When an ice ball bursts on a solar module, the splinters must not reach the light sensors above or fly across the room. A flat clear lid, 150 mm wide, already hangs under the sensors with a hole for the ball. This part is the skirt below the lid, centred on the hole and fixed to the lid's underside. The whole unit travels over the module, and the tallest things in its way, the clamp screws, come up to 55 mm below the lid. The operator takes a barrel 67.5 mm across out downward through the skirt by hand, and wants to see the impact. The largest ball carries 21 J and is near freezing. Make 20 a year.

The lower the skirt hangs, the more splinters it catches, though the flattest still pass under its edge. The clamp screws leave 55 mm, and 52 mm of skirt passes over them with 3 mm to spare.

The outside diameter is 150 mm, as wide as the lid. With a 3 mm wall the inside is 144 mm, which leaves 38 mm all round the barrel for the operator's fingers.

The material must be clear and must not shatter when cold ice hits it. Acrylic is clear but brittle, so this is polycarbonate. A plain tube is enough: sawn to length, polished at the cut ends and glued to the lid. Holes or screws would only start cracks, and a tube of stock size needs no mould.

The model, in CadQuery:

```python
"""Splash hood."""

import cadquery as cq

HOOD_D = 150
HOOD_WALL = 3
HOOD_L = 52

outer = HOOD_D
inner = HOOD_D - 2 * HOOD_WALL
length = HOOD_L

result = cq.Workplane("XY").circle(outer / 2).circle(inner / 2).extrude(length)
```
